Background: a tilting head is clamped between two steel legs by hand knobs. Something is needed between head and leg on each side, so that the head holds its angle under light finger tightening.

- Head side: a flat plastic boss, 24 mm in diameter.
- Leg side: powder-coated steel, 22 mm wide.
- An M5 bolt passes through the middle. The holes in boss and leg are 5.5 mm.
- The two sides together must hold 0.5 Nm.
- The coating and the plastic must not be scuffed when the head is turned with the knobs slackened.
- Room temperature, dry; some oil from hands.

Quantity: 40,000 a year.

Rubber grips at low pressure and spares the coating, so I use a plain ring of NBR, which tolerates oil from hands.

Each side has to hold 0.25 Nm. With an outside diameter of 16 mm and a 5.5 mm hole, the mean radius is 5.4 mm. At a friction of 0.6 that takes 0.25 Nm / (0.6 x 5.4 mm) = 77 N, which fingers on an M5 knob reach easily. The pressure is then only 0.4 MPa.

The ring stays 3 mm inside the leg's edges, so it doesn't show when it bulges. At 1.5 mm thick it can take up small errors in the two faces. One thickness and a wide web let it be cut from sheet on a cheap steel-rule die, with no mould.

The model, in OpenSCAD:

```openscad
// Friction washer.

$fn = 96;

RUBBER_D = 16;
RUBBER_T = 1.5;
TILT_HOLE = 5.5;

eps = 0.01;

module washer() {
    difference() {
        cylinder(d = RUBBER_D, h = RUBBER_T);
        translate([0, 0, -eps])
            cylinder(d = TILT_HOLE, h = RUBBER_T + 2 * eps);
    }
}

washer();
```
